- Design the screen that keeps steel chips out of the coolant sump of a gear hobbing machine. Coolant and chips fall together onto a cast iron floor, and the coolant drains through an opening in it.
- Drain: 300 × 240 mm, corner radius 30 mm. All positions are from its centre.
- Round it lies a recess 352 × 246 mm, 12 mm deep, corner radius 8 mm. That leaves a ledge 26 mm wide at each short end and only 3 mm along each long side. Below the ledge the floor is 13 mm thick, with the open sump under it.
- Flow: 200 L/min at most.
- Chips are raked across the floor every day towards a front opening. The rake must not catch the screen.
- The screen must lift out without tools when the sump is cleaned.
- Wet with coolant for two shifts a day.
- 40 a year.

The ledge decides the layout: only the short ends can carry anything. The plate is 340 mm long, so it laps each end by 20 mm and still has 14 mm of support if it slides fully to one side.

Between the ends it spans 300 mm. I fold a 20 mm leg down along each long side to stiffen it. The legs stand 236 mm apart over their outsides, so they also locate the screen in the 240 mm drain with 2 mm to spare each side. Nothing is screwed, but a bare plate can't be lifted out without a hook: the slots are 3 mm wide, and the plate's ends lie flat on the ledge, so fingers find no hold. So it has a handle: a U of 4 mm stainless wire, its 40 mm legs sliding in two 5 mm holes, 90 mm apart on the solid strip across the middle, with their ends bent over below, and all its bends 3 mm in inside radius. Two fingers pinch it and draw it up, and it then leaves 32 mm for the hand. Dropped, its top stays at least 3 mm below the floor, clear of the rake. The handle is a loose piece of its own, bent over once it is through the holes, so the program draws only the holes.

The sheet is 2 mm thick, so its top lies 10 mm below the floor and the rake passes over it.

Fifty-six slots of 56 × 3 mm give about 9300 mm². At 200 L/min the coolant passes at 3.33 L/s / 9300 mm² = 0.36 m/s, so it does not back up much.

Past the ends of the legs the plate widens to 240 mm, to cover the corners of the drain. At the 224 mm that it has between the bends, it would leave a gap at each corner about 15 mm long and up to 7.6 mm wide, and chips would fall through it into the sump. The wide ends have 3 mm to spare each side in the recess. A relief cut beside each end of the legs lets them fold; it is 2 mm wide, less than a slot.

Stainless 304 needs no coating that chips would scrape off. Laser cutting and two bends need no tooling, which suits 40 a year.

The part in CadQuery (millimetres):

```python
"""Chip screen. Keeps chips out of the coolant sump; its two legs hang in the drain of the chip bay."""

import cadquery as cq

CHIP_DRAIN = (190, 490, -100, 140)
SHEET_RADIUS = 3

SCREEN_SHEET, SCREEN_LAP, SCREEN_LEG, SCREEN_SLOT, SCREEN_GRID = 2, 20, 20, (56, 3), (68, 14, 4, 14)
SCREEN_RELIEF = 2  # from each end of the legs to the plate's wide ends
HANDLE_HOLE, HANDLE_WIDTH = 5, 90  # the holes in which the wire handle slides, and how far they lie apart

long, wide = (CHIP_DRAIN[1] - CHIP_DRAIN[0]) / 2, (CHIP_DRAIN[3] - CHIP_DRAIN[2]) / 2 - 2
bend = SCREEN_SHEET + SHEET_RADIUS
drain = CHIP_DRAIN[3] - CHIP_DRAIN[2]

inside = (
    cq.Workplane("XY", origin=(0, 0, -SCREEN_LEG))
    .box(2 * (long - 25), 2 * (wide - SCREEN_SHEET), SCREEN_LEG, centered=(True, True, False))
    .edges("|X and >Z")
    .fillet(SHEET_RADIUS)
)
folded = (
    cq.Workplane("XY", origin=(0, 0, -SCREEN_LEG))
    .box(2 * (long - 25), 2 * wide, SCREEN_LEG + SCREEN_SHEET, centered=(True, True, False))
    .edges("|X and >Z")
    .fillet(bend)
    .cut(inside)
)
plate = (
    cq.Workplane("XY")
    .rect(2 * (long + SCREEN_LAP), drain)
    .extrude(SCREEN_SHEET)
    .edges("|Z")
    .fillet(6)
)
# only the plate's ends are as wide as the drain; between them it makes room for the bends and the relief cuts
sides = (
    cq.Workplane("XY")
    .rarray(1, drain, 1, 2)
    .rect(2 * (long - 25 + SCREEN_RELIEF), drain - 2 * (wide - bend - 1))
    .extrude(SCREEN_SHEET)
)
slots = cq.Workplane("XY").rarray(*SCREEN_GRID).slot2D(*SCREEN_SLOT).extrude(SCREEN_SHEET)
holes = cq.Workplane("XY").rarray(1, HANDLE_WIDTH, 1, 2).circle(HANDLE_HOLE / 2).extrude(SCREEN_SHEET)

screen = folded.union(plate.cut(sides)).cut(slots).cut(holes)

result = screen
```
